We need a foot for the stand of a 190 g webcam. Five stand on a 24.3 mm radius, so that makes 500,000 a year.

Take the stand's flat underside as datum. Each foot enters a 5.6 mm hole through a 1.2 mm plastic sole, then a hole in the metal base that narrows from 5.2 to 5.0 mm and ends 4.2 mm above the datum. The tripod seat hangs 2.4 mm below the datum and must stay clear of the desk. The stand's edge is 30.5 mm from its centre, and the foot should not show beyond it.

When a finger tilts the camera, two feet carry up to 3 N each, and the further out they touch the desk, the better. When the camera is turned, the five together must resist 20 N·mm without sliding. Desks may be polished. It goes in by hand, without glue.

Grip on a polished desk and a fit without glue both call for a soft rubber, so the foot is moulded in silicone.

It stands 3.2 mm high, which leaves 0.8 mm under the tripod seat. The dome is 12 mm across: on a 24.3 mm radius it reaches 30.3 mm, just inside the stand's edge. Its underside is a 6 mm flat, not a point, so the line over which the stand tips lies 3 mm outside the feet's centres. At 3 N the flat carries 3/28 = 0.1 MPa.

With a friction of 0.8, the feet resist 1.86 N x 24.3 mm x 0.8 = 36 N·mm, against the 20 asked; this needs a test on real desks.

The plug is 5.6 mm across and 4 mm long, so the base's hole squeezes it by 0.4 to 0.6 mm. A 2.4 mm hole down its middle lets it give as it is pushed in, and a 0.5 mm chamfer starts it.

CAD program (OpenSCAD, mm):

```openscad
// Foot. A flattened dome. z runs up from the desk; the stand's underside, the brief's datum, is at z = FOOT_H.

$fn = 96;

FOOT_D = 12;
FOOT_FLAT_D = 6;
FOOT_H = 3.2;
PLUG_D = 5;
PLUG_L = 4;

function polar(radius, angle) = radius * [cos(angle), sin(angle)];

plug = PLUG_D / 2 + 0.3;
top = FOOT_H + PLUG_L;

// the dome's arc leaves the flat at 22 degrees
run = (FOOT_D - FOOT_FLAT_D) / 2;
chord = norm([run, FOOT_H]);
slope = atan2(FOOT_H, run);
sweep = 2 * (slope - 22);
dome_r = chord / 2 / sin(sweep / 2);
dome_centre = [FOOT_FLAT_D / 2, 0] - polar(dome_r, 22 - 90);
steps = 32;

module foot() {
    rotate_extrude()
        polygon(concat(
            [[0, 0], [FOOT_FLAT_D / 2, 0]],
            [for (i = [1 : steps - 1]) dome_centre + polar(dome_r, 22 - 90 + sweep * i / steps)],
            [
                [FOOT_D / 2, FOOT_H],
                [plug, FOOT_H],
                [plug, top - 0.5],
                [plug - 0.5, top],
                [1.2, top],
                [1.2, FOOT_H],
                [0, FOOT_H]
            ]
        ));
}

foot();
```
